- Job: the contact point with artificial grass under each corner of a robot's foot. It passes the ground force into a load cell.
- The load cell is a beam 12 mm wide and 7.5 mm thick, with an M4 thread through its free end. Nothing may stick out above the beam, which must bend freely.
- The thread is at least 9 mm in from the foot's edges, and the stud may not reach past them.
- At least 10 mm of clearance is needed between beam and ground.
- Load: 220 N on one stud, when the 5.6 kg robot lands on a corner.
- No metal may touch the floor, even after some wear. A worn stud is changed with one hand key.
- 40 a year.

Acetal is tough, wears slowly and turns easily from rod, so each stud is a one-chucking part. It is 12 mm high and tapers from 14 mm at the beam to 11 mm at the tip. The wide end stays at least 2 mm inside the foot's edges.

One M4 x 10 cap screw holds it. The screw bears on a 4 mm floor and enters the beam by 6 mm, so it ends 1.5 mm below the top of the beam. Its head sits in a 7.5 mm bore with 4 mm of plastic beyond it, which must wear away before metal meets the floor. The clearance under the beam runs out sooner: it falls from 12 mm to the needed 10 mm after 2 mm of wear, and the stud must be changed then.

The tip is a ring of 51 mm², so 220 N gives 4.3 MPa, a small part of what acetal bears.

The model, in FreeCAD:

```python
"""Stud, drawn upside down with its tip toward +Z. z = 0 bears on the load cell; the screw's head lies sunk in its tip."""

import FreeCAD as App
import Part
from FreeCAD import Vector

CLEAR = {2: 2.2, 2.5: 2.7, 3: 3.4, 4: 4.5}
STUD_HIGH, STUD_TOP, STUD_TIP, STUD_BORE, STUD_FLOOR = 12, 14, 11, 7.5, 4

points = [(CLEAR[4] / 2, 0), (STUD_TOP / 2, 0), (STUD_TOP / 2, STUD_FLOOR), (STUD_TIP / 2, STUD_HIGH), (STUD_BORE / 2, STUD_HIGH),
          (STUD_BORE / 2, STUD_FLOOR), (CLEAR[4] / 2, STUD_FLOOR)]
profile = Part.Face(Part.makePolygon([Vector(x, 0, z) for x, z in points + points[:1]]))
part = profile.revolve(Vector(0, 0, 0), Vector(0, 0, 1), 360)

result = part
Part.show(result)
```
